- Body of a ball-screw axis, 450 mm stroke, that carries a robot's arm. It is 654 mm long between its end pieces.
- Datum: middle of the mounting face at the motor end; z up.
- Three pads below send up M4 screws at x ±25, y 34, 336 and 571.
- Guide rail: 24 mm wide, its foot at z 5, M4 screws at 40 mm pitch reaching 4 mm deeper. Its blocks are 40 wide, up to z 19.
- Ball screw at z 31. The carriage is 38.6 wide, narrowing to 32.6 above z 39.5; its wings pass outward at z 46.4.
- End pieces: M4 screws at x ±24, z 36 and x ±25, z 16, entering 10 mm at the motor end and 6 at the other.
- Left side: three sensors at y 110, 132 and 574, z 33.5, each on two M3 screws 14.6 apart.
- Right side: five spare M3 holes at y 20, 70, 151, 318 and 383, z 33.5, each closed by a screw 6 mm long.
- Load: 88 N from the robot's head and its payload, up to 381 mm to the right, and about 50 N from the arm itself, centred 150 mm to the right.
- 10 to 40 °C; 60 a year.

Everything inside this axis runs lengthwise, so the base has one constant section: a channel 60 mm wide and 46 high. Milled from bar it would lose (2,760 - 1,070) / 2,760 = 61 % as chips. I extrude it in 6063-T6, then mill the mounting face, rail seat and ends, and anodise it.

The rail lies in a groove 24.04 mm wide and 3 deep, which keeps it straight. Walls 42 mm apart clear the blocks by 1 mm a side. Higher up they close to 40 and then 34 mm, which leaves the carriage 0.7 mm a side and keeps the opening narrow.

The arm twists the base with 88 N x 0.381 m + 50 N x 0.15 m = 41 N m. An open channel is weak in twist, so the walls are 8 to 9 mm thick. They also hold the end threads and the pad threads.

The rail's screws resist that moment over half its width: 41 / 0.012 = 3.4 kN. Three screws under the carriage, each with 4 mm of thread, see 3,400 / (3 x 25 mm²) = 45 MPa.

Five more M3 holes lie in the right wall.

The model, in CadQuery:

```python
"""X base."""

import math
import cadquery as cq

FLOOR = 5
FOOT_FLOOR = 8
GUIDE_WIDE, GUIDE_PITCH, GUIDE_BLOCK = 24, 40, 40  # size 12 wide miniature guide
RAIL_SEAT = GUIDE_WIDE + 0.04
FLAG_AT = 9
HOME_GAP = 22
SENSOR_BOLTS = (-7.3, 7.3)
SENSOR_DROP = 12.5
FLAG_WIDE = 14
SIDES = (-1, 1)

HALF, SHOULDER, LEDGE, TOP = 30, 28.5, 24, 46
THROAT, LIP = 20, 17
PORTS = [(24, 36), (25, 16)]
FOOT = 25
THREAD, DRILL, PITCH = 4, 3.3, 0.7

LENGTH = 654
AT = 363
STROKE = (-255, 195)
FEET = (34, 336, 571)
SPARE = (20, 70, 151, 318, 383)


def corners(x, z):
    """Picks the lengthwise edges at (x, z) on both sides."""
    return lambda e: math.dist((abs(e.Center().x), e.Center().z), (x, z)) < 1e-4


def rail_holes():
    count = int((LENGTH - 20) // GUIDE_PITCH) + 1
    return [LENGTH / 2 + (n - (count - 1) / 2) * GUIDE_PITCH for n in range(count)]


def sensor_places():
    """The limit at the motor end, home, and the far limit. The flag's edge cuts a limit's beam at the end of the stroke, and stays in it as far as the bumpers."""
    first, last = (AT + FLAG_AT + end + side * FLAG_WIDE / 2 for end, side in zip(STROKE, SIDES))
    return first, first + HOME_GAP, last


wall = GUIDE_BLOCK / 2 + 1
# The right half of the section, from the mounting face to the lip and down to the rail seat
half_section = [
    (HALF, 0), (HALF, LEDGE), (SHOULDER, LEDGE + 2.5), (SHOULDER, TOP - 5), (SHOULDER - 3.5, TOP),
    (LIP, TOP), (LIP, TOP - 1.5), (THROAT, TOP - 5.5), (THROAT, 28), (wall, 24), (wall, FOOT_FLOOR),
    (RAIL_SEAT / 2, FOOT_FLOOR), (RAIL_SEAT / 2, FLOOR),
]
section = half_section + [(-x, z) for x, z in reversed(half_section)]

base = (
    cq.Workplane("XZ")
    .polyline(section).close()
    .extrude(-LENGTH)
    .edges("|Y").filter(corners(wall, FOOT_FLOOR)).fillet(0.5)
    .edges("|Y").filter(corners(HALF, 0)).fillet(1)
    .edges("|Y").filter(corners(SHOULDER, LEDGE + 2.5)).fillet(7)
)

# Rail screws and feet, from the mounting face
base = (
    base.copyWorkplane(cq.Workplane("YX"))
    .pushPoints([(y, 0) for y in rail_holes()])
    .hole(4, FLOOR)
    .copyWorkplane(cq.Workplane("YX"))
    .pushPoints([(y, s * FOOT) for y in FEET for s in SIDES])
    .cboreHole(DRILL, THREAD, FOOT_FLOOR, FOOT_FLOOR + 2 * PITCH)
)

# Blind threads in both ends, drilled two pitches deeper
base = (
    base.copyWorkplane(cq.Workplane("XZ"))
    .pushPoints([(s * x, z) for x, z in PORTS for s in SIDES])
    .cboreHole(DRILL, THREAD, 11.5, 11.5 + 2 * PITCH)
    .copyWorkplane(cq.Workplane("ZX", origin=(0, LENGTH, 0)))
    .pushPoints([(z, s * x) for x, z in PORTS for s in SIDES])
    .cboreHole(DRILL, THREAD, 8, 8 + 2 * PITCH)
)

# Sensor holes in the left wall, spare holes in the right
sensor_z = TOP - SENSOR_DROP
base = (
    base.copyWorkplane(cq.Workplane("YZ"))
    .pushPoints([(y + dy, sensor_z) for y in sensor_places() for dy in SENSOR_BOLTS])
    .hole(3, HALF)
    .copyWorkplane(cq.Workplane("ZY"))
    .pushPoints([(sensor_z, y) for y in SPARE])
    .hole(3, HALF)
)

result = base
```
